A gearhead stands 29.5 mm above an 80 mm sealing flange on this piece, which bears 3.5 N m, 98 N down and 180 N sideways; 1,000 a year. On top come the 33 mm gearhead's 19.97 mm spigot, 2 mm long, three M3 threads at radius 13 (30, 150, 270 degrees) and a 2 mm pin (210 degrees); below, a 47.97 mm spigot 2 mm high, M3 screws at radius 27.5 and 7 mm heads of M4 screws at 36.5, four each from 45 degrees, and a 2 mm pin at 27.5, 0 degrees. Inside, a hub turns within 23.3 mm radius and 23 mm height; at 90 degrees a 7 x 13 mm sensor hangs 13.7 mm from the top, centred at radius 23.8, with two M3 screws 7.5 mm from its middle toward 0 degrees, 3.5 mm inward and outward of it. Two screws of the hub must pass there too: a 7 mm head at height 17.8, leaning 14.5 degrees and crossing the 90-degree line at radius 27.5, and an M3 set screw at height 9.6, straight along that line.

It is a round housing with two pilots, so I turn it from 6061-T6 and leave it bright. The drum is 62 mm outside and 48 mm inside, which clears the hub by 0.7 mm and leaves a 7 mm wall for the M3 threads from below.

The top is 6 mm thick. A 35 mm recess, 3 mm deep, sinks the gearhead screws' heads level with the ceiling, 0.5 mm above the hub.

The flange is only 3 mm thick. Four 9 mm notches let the M4 heads through to bear on the flange below, so those screws don't clamp this piece.

One window, 9.6 mm wide and 22.5 mm deep from the top, serves the sensor and the hub's two screws; its floor lies 1.1 mm below the set screw. Leaning 14.5 degrees, the 7 mm head needs 4.6 mm to one side at the wall's inner face, and has 4.8. It starts at 16.5 mm radius, at the gearhead's edge. Two M3 threads beside it take the sensor. Four spare M3 threads and four plain flange holes are also provided.

The model, in CadQuery:

```python
"""Adapter."""

import math
import cadquery as cq

adapter_z = 23
case_z = 52.5
lead_in, edge = 0.4, 0.2  # chamfers
pitch = {2: 0.4, 3: 0.5, 4: 0.7, 5: 0.8}  # ISO metric coarse
clear = {2: 2.2, 3: 3.4, 4: 4.5}  # ISO 273 clearance holes
dowel_in = 3
dowel_slip_d = 2.02


def polar(r, angle):
    return r * math.cos(math.radians(angle)), r * math.sin(math.radians(angle))


def circle_of(pcd, count, first=0):
    return [polar(pcd / 2, first + 360 * k / count) for k in range(count)]


def tap_drill_depth(size, depth):
    return depth + 1.5 * pitch[size] + 0.1


pilot_d = 20
flange_d = 80
drum_d = 62
host_pcd = 73
notch_w, notch_angles = 9, (45, 135, 225, 315)
plain_spots = [polar(host_pcd / 2, a) for a in (30, 150, 210, 330)]
drum_bore, drum_top_t, mount_recess_d, mount_t = 48, 6, 35, 3  # the recess keeps the mounting screws' heads above the hub
stepped_spots, stepped_dowel, stepped_thread = circle_of(55, 4, 45), [(27.5, 0)], 8
adapter_h, adapter_flange_t = case_z - adapter_z, 3
spare_spots, spare_thread, spare_mouth_d = [(-8.3, -21.5), (8.3, -21.5), (24, -14.5), (24, -5)], 3.8, 3.6  # M3
mount_spots = circle_of(26, 3, 30)
mount_dowel = [polar(13, 210)]
sensor_r = 23.8
sensor_holes = [(7.5, -3.5), (7.5, 3.5)]
sensor_spots, sensor_thread = [(x, sensor_r + y) for x, y in sensor_holes], 7.2
window_w, window_from, window_h, window_corner = 9.6, 16.5, 22.5, 2.5  # for the sensor and the hub's screws
adapter_section = [(drum_bore, 0), (flange_d, 0), (flange_d, adapter_flange_t), (drum_d, adapter_flange_t), (drum_d, adapter_h),
                   (pilot_d, adapter_h), (pilot_d, adapter_h - mount_t), (mount_recess_d, adapter_h - mount_t),
                   (mount_recess_d, adapter_h - drum_top_t), (drum_bore, adapter_h - drum_top_t)]

bottom = cq.Workplane("XY")
top = cq.Workplane("XY", origin=(0, 0, adapter_h))
inner, outer = cq.selectors.RadiusNthSelector(0), cq.selectors.RadiusNthSelector(-1)

body = (
    cq.Workplane("XZ")
    .polyline([(d / 2, z) for d, z in adapter_section])
    .close()
    .revolve(360, (0, 0, 0), (0, 1, 0))
    .faces("<Z").edges(inner).chamfer(lead_in)
    .faces(">Z").edges(inner).chamfer(lead_in)
    .faces(">Z").edges(outer).chamfer(0.3)
    .edges(outer).chamfer(edge)
)

notches = (
    cq.Workplane("XY")
    .polarArray(host_pcd / 2 + notch_w / 2, notch_angles[0], 360, len(notch_angles))
    .slot2D(2 * notch_w, notch_w)
    .extrude(adapter_flange_t)
)

window = (
    cq.Workplane("XY")
    .box(window_w, drum_d / 2, window_h, centered=(True, False, False))
    .edges("|Z")
    .fillet(window_corner)
    .translate((0, window_from, adapter_h - window_h))
)

result = (
    body.cut(notches)
    .cut(window)
    .copyWorkplane(top)
    .pushPoints(mount_spots).hole(clear[3], drum_top_t)
    .pushPoints(mount_dowel).hole(dowel_slip_d, drum_top_t)
    .pushPoints(spare_spots).cskHole(3, spare_mouth_d, 90, spare_thread)
    .pushPoints(spare_spots).hole(3 - pitch[3], tap_drill_depth(3, spare_thread))
    .pushPoints(sensor_spots).hole(3, sensor_thread)
    .pushPoints(sensor_spots).hole(3 - pitch[3], tap_drill_depth(3, sensor_thread))
    .copyWorkplane(bottom)
    .pushPoints(plain_spots).circle(clear[4] / 2).cutBlind(adapter_flange_t)
    .pushPoints(stepped_spots).circle(3 / 2).cutBlind(stepped_thread)
    .pushPoints(stepped_spots).circle((3 - pitch[3]) / 2).cutBlind(tap_drill_depth(3, stepped_thread))
    .pushPoints(stepped_dowel).circle(dowel_slip_d / 2).cutBlind(dowel_in + 1)
)
```
